Four AA cells lie two above two. On the bay's rear wall, one part must connect the lower left cell's plus to the upper right cell's minus, at 1 A. Seen from the cells, x runs right from the wall's middle and y up from the ground on which the robot stands, in mm.

- Plus pip at (-7.3, 12.3), 1.0 high or more. A shoulder beside it stands 2.0 off the wall; stay 0.6 behind it, so that a reversed cell touches nothing.
- Minus spring at (7.3, 26.9): a cone with a foot 6.5 inside and 7.6 outside, pressing with up to 8.5 N.
- The wall has slots 0.45 thick, open below: x -12.6 to 14.0 up to y 20.6, then x -11.8 to 13.2 up to y 31.7.
- Keep clear of a live plate at upper left (x below -1.5, y above 22.1), and of another spring, 7.6 across, at (7.3, 12.3).

20,000 a year. Cells get changed by impatient parents.

The two contact points lie diagonally and the other two corners are taken, so the plate is a Z: a pad at lower left, a bar across, a pad at upper right. It is stamped from 0.4 mm steel, which slides into the 0.45 mm slots, and nickel plated against corrosion.

The bar runs from y 17.6 to 20.6. That leaves 1.5 mm to the live plate above and 1.5 mm to the spring below. Its section of 3 x 0.4 mm costs only a few millivolts at 1 A.

A dome 1 mm high makes the plus contact. With the sheet it stands 1.4 mm off the wall, 0.6 behind the shoulder. At the other end a raised seat, 0.5 mm high and 6.4 mm across at its foot, centres the spring for soldering.

The bar's ends carry saw teeth that bite 0.15 mm into the slot's sides. The plate pushes up until it stops, and the teeth hold it when a cell drags it down.

The part in FreeCAD (millimetres):

```python
"""Cross contact. Seen from the cells, it joins the lower left cell to the upper right one."""

import math
import FreeCAD as App
import Part
from FreeCAD import Vector

FLOOR_Z = 3.5
CELL_Y = 7.3
DOOR_THICK = 1.5
DOOR_TOP = FLOOR_Z + DOOR_THICK
CELL_Z = (DOOR_TOP + CELL_Y, DOOR_TOP + 3 * CELL_Y)
PLATE_T = 0.4
PLATE_HALF = 4.8
UPPER_EDGES = (-11.8, 13.2)
LOWER_EDGES = (-12.6, 14)
CROSS_BAR = (17.6, 20.6)
PLATE_GAP = 1.5  # from the wall's middle to the inner edge of each pad
BARB = 0.3
BARB_BITE = 0.15
PLUS_DOME = (3, 1)  # diameter of the top, height
SPRING_SEAT = (5.4, 0.5)


def tan(degrees):
    return math.tan(math.radians(degrees))


LOWER_YS, UPPER_YS = ((z - PLATE_HALF, z + PLATE_HALF) for z in CELL_Z)


def post(place, d, root, tip, draft):
    """A round boss or core pin from the level root up to the level tip, d across at the tip, with draft."""
    long = tip - root
    return Part.makeCone(d / 2 + long * tan(draft), d / 2, long, Vector(*place, root))


def barbed(x, way, top):
    """An edge at x that faces way along X, from below up to top: two saw teeth bite into its slot when it is drawn back down."""
    crest, root = x + way * BARB_BITE, x + way * (BARB_BITE - BARB)
    return [(root, top - 2.6), (crest, top - 2.6), (crest, top - 2.3), (root, top - 1.4), (root, top - 1.2), (crest, top - 1.2), (crest, top - 0.9), (root, top)]


def cross_outline():
    """A bar from slot to slot, with the lower plus pad under it and the upper spring pad over it."""
    foot, top = CROSS_BAR
    left, right = barbed(LOWER_EDGES[0], -1, top), barbed(LOWER_EDGES[1], 1, top)
    pad = UPPER_EDGES[1] + BARB_BITE - BARB
    return [(left[0][0], LOWER_YS[0]), (-PLATE_GAP, LOWER_YS[0]), (-PLATE_GAP, foot), (right[0][0], foot), *right,
            (pad, top), (pad, UPPER_YS[1]), (PLATE_GAP, UPPER_YS[1]), (PLATE_GAP, top), *left[::-1]]


LOWER_DOME = ((-CELL_Y, CELL_Z[0]), PLUS_DOME)
UPPER_SEAT = ((CELL_Y, CELL_Z[1]), SPRING_SEAT)
CROSS_LINK = (cross_outline(), (LOWER_DOME, UPPER_SEAT))


def contact_plate(outline, embosses):
    points = [Vector(x, y, 0) for x, y in outline]
    part = Part.Face(Part.makePolygon(points + points[:1])).extrude(Vector(0, 0, PLATE_T))
    for place, (d, high) in embosses:
        part = part.fuse(post(place, d, PLATE_T, PLATE_T + high, draft=45)).removeSplitter()
        part = part.cut(post(place, d, 0, high, draft=45))
    return part


result = contact_plate(*CROSS_LINK)
Part.show(result)
```
